Design the top of a drone motor's rotor. It drives the propeller, sheds rain and must move cooling air up through the motor and out. Heights are from the mounting face.

- Shaft: 12.54 mm seat from 19.9, head 14 × 1.2 with its underside at 26.8.
- Upper bearing: inner ring, 15.8 mm outside, face at 19; fixed 27 mm tube beside it, also to 19.
- Coils: up to 19.5, out to radius 39.3; stator radius 40.5.
- Steel ring: bore 84.8, outside 87, top at 22.5. It shrinks onto your part.
- 42 magnets in the ring, 5 wide and 1.6 thick, tops at 19, to be spaced evenly.
- Propeller: face at 28.15; four M3 on a 20 mm circle, four M4 on 23, 45° apart.

Loads: 87 N upward, 3.3 N m, 4,440 rpm, −20 °C upward. No opening may admit a 1 mm probe. 1,500 a year.

Rain rules out an open, spoked top, so the roof is closed, 0.8 mm thick, and the air leaves sideways. Fourteen vanes, 1.2 thick and 3.75 high, are milled under it. Two grooves round the rim, 0.9 wide, break into the passages as outlets too narrow for the probe.

I turn it from 6061-T6 bar in two chuckings and anodise it. The hub's 15 mm collar meets only the bearing's inner ring, and the rest stays 0.5 above the fixed tube. Propeller threads are blind, with 6 mm of full thread, so water in unused holes stays off the bearing.

An 84.88 mm spigot gives the ring 0.08 of interference. Cooling by 40 °C takes about half of it, so I do not rely on grip alone: the spigot's edge has 42 gaps, 5.1 wide, and the teeth between them reach 1 mm down between the magnets, spacing them and taking torque.

The model, in CadQuery:

```python
"""Rotor cap."""

from math import asin, cos, degrees, radians, sin
import cadquery as cq

LEAD_IN = 0.3
BEARING_W = 6
LOWER_BEARING_Z, SPACER_H = 3, 4
SPACER_Z = LOWER_BEARING_Z + BEARING_W
UPPER_BEARING_Z = SPACER_Z + SPACER_H
TUBE_TOP = UPPER_BEARING_Z + BEARING_W
THREAD_MOUTH = 0.1
STATOR_D = 81
STACK_Z = 10.5
STACK_H = 8
POLES = 42
MAGNET_W = 5
ROTOR_D = 87
AIR_GAP, MAGNET_T, MAGNET_H, RUNNING_GAP, RING_TOP = 0.3, 1.6, 9, 0.5, 22.5
RING_BORE = STATOR_D + 2 * (AIR_GAP + MAGNET_T)
MAGNET_Z = STACK_Z + (STACK_H - MAGNET_H) / 2
MAGNET_TOP = MAGNET_Z + MAGNET_H
HEIGHT, PROP_SEAT_D = 28.15, 30
PROP_HOLES = ((3, 0.5, 20, 0), (4, 0.7, 23, 45))  # propeller interface: 4 x M3 on PCD 20 and 4 x M4 on PCD 23
PROP_THREAD_DEPTH, PROP_DRILL_DEPTH = 6, 8.1  # full thread; blind, so that rain in the unused holes stays off the bearing
TAP_LEAD = 1.5  # pitches that a bottoming tap (DIN 2197 form E) runs past the full thread
ROOF_TOP, ROOF_T = 26.75, 0.8
ROOF_Z, FAN_HUB_Z = ROOF_TOP - ROOF_T, TUBE_TOP + RUNNING_GAP
VANES, VANE_T, VANE_Z, FAN_HUB_D, VANE_R = 14, 1.2, 22.2, 31, 2.2
OUTLET_ZS, OUTLET_W, OUTLET_ROOT_D = (23.3, 25), 0.9, 82.2
SPIGOT_PRESS = 0.08  # shrunk into the ring; half of it is left at -20 C
SPIGOT_D, SPIGOT_BORE = RING_BORE + SPIGOT_PRESS, 82.8
COMB_Z, COMB_ROOT_Z, COMB_GAP = MAGNET_TOP - 1, MAGNET_TOP + 0.2, MAGNET_W + 0.1  # teeth that space and drive the magnets
COLLAR_D, CAP_BORE = 15, 12.5
SHAFT_HEAD_D = 14
SHAFT_HEAD_H = 1.2
HEAD_RECESS_D, HEAD_Z = SHAFT_HEAD_D + 0.2, HEIGHT - SHAFT_HEAD_H - 0.15


def polar(r, angle):
    return r * cos(radians(angle)), r * sin(radians(angle))


def half_section(*corners):
    """The section of a turned piece, from its (diameter, height) corners."""
    return cq.Workplane("XZ").polyline([(d / 2, z) for d, z in corners]).close()


def sector(inner_d, outer_d, count, web, z):
    """One of count pockets between two circles, parted by straight webs, centred on +x."""
    inner_r, outer_r = inner_d / 2, outer_d / 2
    inner_a = 180 / count - degrees(asin(web / 2 / inner_r))
    outer_a = 180 / count - degrees(asin(web / 2 / outer_r))
    return (
        cq.Workplane("XY", origin=(0, 0, z))
        .moveTo(*polar(inner_r, -inner_a))
        .lineTo(*polar(outer_r, -outer_a))
        .threePointArc((outer_r, 0), polar(outer_r, outer_a))
        .lineTo(*polar(inner_r, inner_a))
        .threePointArc((inner_r, 0), polar(inner_r, -inner_a))
        .close()
    )


c = LEAD_IN
section = half_section(
    (CAP_BORE, TUBE_TOP), (COLLAR_D, TUBE_TOP), (COLLAR_D, FAN_HUB_Z), (PROP_SEAT_D, FAN_HUB_Z), (PROP_SEAT_D, VANE_Z),
    (SPIGOT_BORE, VANE_Z), (SPIGOT_BORE, COMB_Z), (SPIGOT_D - 2 * c, COMB_Z), (SPIGOT_D, COMB_Z + c), (SPIGOT_D, RING_TOP),
    (ROTOR_D, RING_TOP), (ROTOR_D, ROOF_TOP - c), (ROTOR_D - 2 * c, ROOF_TOP),
    (PROP_SEAT_D, ROOF_TOP), (PROP_SEAT_D, HEIGHT - c), (PROP_SEAT_D - 2 * c, HEIGHT),
    (HEAD_RECESS_D, HEIGHT), (HEAD_RECESS_D, HEAD_Z), (CAP_BORE + 2 * c, HEAD_Z), (CAP_BORE, HEAD_Z - c))
passage = (
    sector(FAN_HUB_D, SPIGOT_BORE, VANES, VANE_T, VANE_Z)
    .extrude(ROOF_Z - VANE_Z)
    .edges("|Z")
    .fillet(VANE_R)
)
cap = section.revolve(360, (0, 0, 0), (0, 1, 0))
# air passages between the vanes
for i in range(VANES):
    cap = cap.cut(passage.rotate((0, 0, 0), (0, 0, 1), i * 360 / VANES))
# two grooves round the rim break into them as outlet slits
for z in OUTLET_ZS:
    cap = cap.cut(
        cq.Workplane("XY", origin=(0, 0, z))
        .circle(ROTOR_D / 2 + 1)
        .circle(OUTLET_ROOT_D / 2)
        .extrude(OUTLET_W)
    )
# a gap for the end of each magnet
cap = cap.cut(
    cq.Workplane("XY", origin=(0, 0, COMB_Z))
    .polarArray((SPIGOT_D + SPIGOT_BORE) / 4, 0, 360, POLES)
    .rect(2 * MAGNET_T, COMB_GAP)
    .extrude(COMB_ROOT_Z - COMB_Z)
)
# propeller threads
for thread, pitch, pcd, angle in PROP_HOLES:
    cap = (
        cap.faces(">Z")
        .workplane(origin=(0, 0, HEIGHT))
        .polarArray(pcd / 2, angle, 360, 4)
        .hole(thread - pitch, PROP_DRILL_DEPTH)
        .faces(">Z")
        .workplane(origin=(0, 0, HEIGHT))
        .polarArray(pcd / 2, angle, 360, 4)
        .cskHole(thread, thread + 2 * THREAD_MOUTH, 90, PROP_THREAD_DEPTH + TAP_LEAD * pitch)
    )

result = cap
```
